A bell hangs in a forked bracket and swings through about 123 degrees when it is rung or knocked. You are designing its hinge pin.

Measured from the outer face of the first cheek:
- 0 to 3.7 mm: first cheek, bored 6 mm.
- 3.7 to 9.8 mm: open slot. The bell's tongue runs here, 5.5 mm thick with a reamed 6 mm hole.
- 9.8 to 13.5 mm: second cheek, bored 4.3 mm.
- Beyond that: a domed M4 cap nut, 7 mm across flats and 8 mm high, with thread to 4.8 mm deep.

Tightening the nut must not squeeze the fork onto the tongue. Both ends of the pin are in plain view. The load is 56 N across the pin, and ringing shakes it. It works indoors and unoiled. 1,000 a year.

A plain bolt would draw the two cheeks together and pinch the tongue. This pin has a shoulder instead. Its 5.9 mm body passes through the first cheek and the slot, and stops against the inner face of the second cheek. The nut then clamps that cheek alone.

The body is 10.1 mm long, 0.3 mm more than the distance it spans, so the head never bears on the first cheek. A small taper at its end leads it through the reamed hole.

The end is M4 with 6 mm of thread. It reaches 3.8 mm into the nut and so can't bottom at 4.8 mm. The nut is set with thread locker, as ringing would otherwise shake it loose.

The load is slight. The pin is clamped in the second cheek and has 0.1 mm of play in the first, so the 4 mm end may carry all 56 N: a shear of about 4.5 MPa over 12.6 mm². The load acts about 3.05 mm from the shoulder, which adds about 27 MPa in bending. C360 bar yields at 125 MPa or more. The body's diameter is there for bearing area and a steady swing.

I turn it from 7 mm hexagon bar in free-cutting C360 brass. The head keeps the bar's flats and is domed to match the nut.

The model, in FreeCAD:

```python
"""Pivot pin. z = 0 is the underside of the head, 0.3 mm outside the first cheek, and the shank runs along -z."""

import math

import FreeCAD as App
import Part
from FreeCAD import Vector

HEAD_W = 13.5
FORK_W = 6.1
CHEEK = HEAD_W / 2
PIN_D = 5.9
HEAD_PLAY = 0.3
PIN_LEAD = 0.2
PIN_THREAD = 4
PIN_END = 3.8
PIN_BODY, PIN_L = HEAD_PLAY + CHEEK + FORK_W / 2, HEAD_PLAY + HEAD_W + PIN_END
PIN_SIDE = [(PIN_THREAD / 2 - 0.4, -PIN_L), (PIN_THREAD / 2, 0.4 - PIN_L), (PIN_THREAD / 2, -PIN_BODY),
            (PIN_D / 2 - PIN_LEAD, -PIN_BODY), (PIN_D / 2, 3 * PIN_LEAD - PIN_BODY), (PIN_D / 2, 0)]
DOME_FLATS = 7
DOME_R, DOME_ROUND, DOME_H = 3.3, 3.2, 8
DOME_SIDE = [(3.5, 0), (4.1, 0.45), (4.1, 2.75), (3.5, 3.2), (DOME_R, 3.2),
             (DOME_R, DOME_H - DOME_ROUND)]  # the cap nut, and the head that matches it

side = [Vector(x, 0, z) for x, z in [(0, -PIN_L), *PIN_SIDE, *DOME_SIDE]]
flats = DOME_FLATS
bulge = DOME_ROUND * (1 - math.sqrt(0.5))

corner_r = flats / math.cos(math.pi / 6) / 2
corners = [
    Vector(corner_r * math.cos(i * math.pi / 3), corner_r * math.sin(i * math.pi / 3), -2 * PIN_L)
    for i in range(6)
]
hexagon = Part.Face(Part.makePolygon(corners + corners[:1])).extrude(Vector(0, 0, 4 * PIN_L))

dome_top = Vector(DOME_R - DOME_ROUND, 0, DOME_H)
dome = Part.Arc(side[-1], Vector(DOME_R - bulge, 0, DOME_H - bulge), dome_top)
closing = Part.makePolygon([dome_top, Vector(0, 0, DOME_H), side[0]])
profile = Part.Wire(Part.makePolygon(side).Edges + [dome.toShape()] + closing.Edges)

result = Part.Face(profile).revolve(Vector(0, 0, 0), Vector(0, 0, 1), 360).common(hexagon)
Part.show(result)
```
